A robot's aluminium column stands in a steel socket and is held by M8 screws through the socket's walls. Inside each of seven column slots, something has to take three of those screws.

- Slot: 10 mm mouth with lips 4 mm thick. Behind them it is 20 mm wide down to a depth of 10 mm, then narrows evenly to 12 mm at a depth of 14 mm.
- Screws at 79, 242 and 302 mm above the column's foot. They are M8 x 20 and pass 7.5 mm of wall and shim before the slot. The shim is chosen to suit the column, so this can be 6.5 to 8.5 mm.
- When the reach drive stalls, a screw is pulled with up to about 1 kN on top of its clamping force.
- The slot is open at the column's end during assembly.
- 210 pieces a year.

Single nuts would have to be found and lined up one by one behind closed walls. One bar with three threads slides in from the column's end and brings all three to their places at once.

It is S235 flat bar, 15 x 8 mm, sawn, drilled and tapped. The thickness gives the M8 thread a full diameter. Lying against the lips, the bar reaches a depth of 12 mm, where the slot has narrowed to 16 mm, so a width of 15 mm passes with half a millimetre on each side.

The screw has 8.5 mm left after wall, shim and lip, so it fills the whole thread. Behind the thickest shim it has 7.5 mm left and falls half a millimetre short of that; behind the thinnest it has 9.5 mm and ends half a millimetre above the slot's floor. The bar runs 15 mm past the outer holes and is 253 mm long. Zinc plating protects it in a slot that glaze and rinse water can enter.

CAD program (build123d, mm):

```python
"""Socket bar."""

from functools import cache
from build123d import *

UP = (0, 0, 1)
SUNK = (Align.CENTER, Align.CENTER, Align.MAX)
SOCKET_BAR = (15, 8)
SOCKET_ROWS = (79, 242, 302)


def at(origin, axis=UP, x_dir=None):
    """A place whose own z points along axis."""
    return Location(Plane(origin, x_dir=x_dir, z_dir=axis))


def block(xs, ys, zs, mode=Mode.ADD):
    with Locations((sum(xs) / 2, sum(ys) / 2, sum(zs) / 2)):
        Box(abs(xs[1] - xs[0]), abs(ys[1] - ys[0]), abs(zs[1] - zs[0]), mode=mode)


def drill(points, out, d, depth):
    """Holes from points on the face that looks toward out."""
    with Locations(*[at(p, out) for p in points]):
        Cylinder(d / 2, depth, align=SUNK, mode=Mode.SUBTRACT)


@cache
def make_slot_bar(size, length, holes, m):
    """Flat bar along x, tapped at holes; the face that bears on the slot's lips is z = 0."""
    with BuildPart() as bar:
        block(length, (-size[0] / 2, size[0] / 2), (-size[1], 0))
        drill([(x, 0, 0) for x in holes], UP, m, size[1])
    return bar.part


result = make_slot_bar(SOCKET_BAR, (SOCKET_ROWS[0] - 15, SOCKET_ROWS[-1] + 15), SOCKET_ROWS, 8)
```
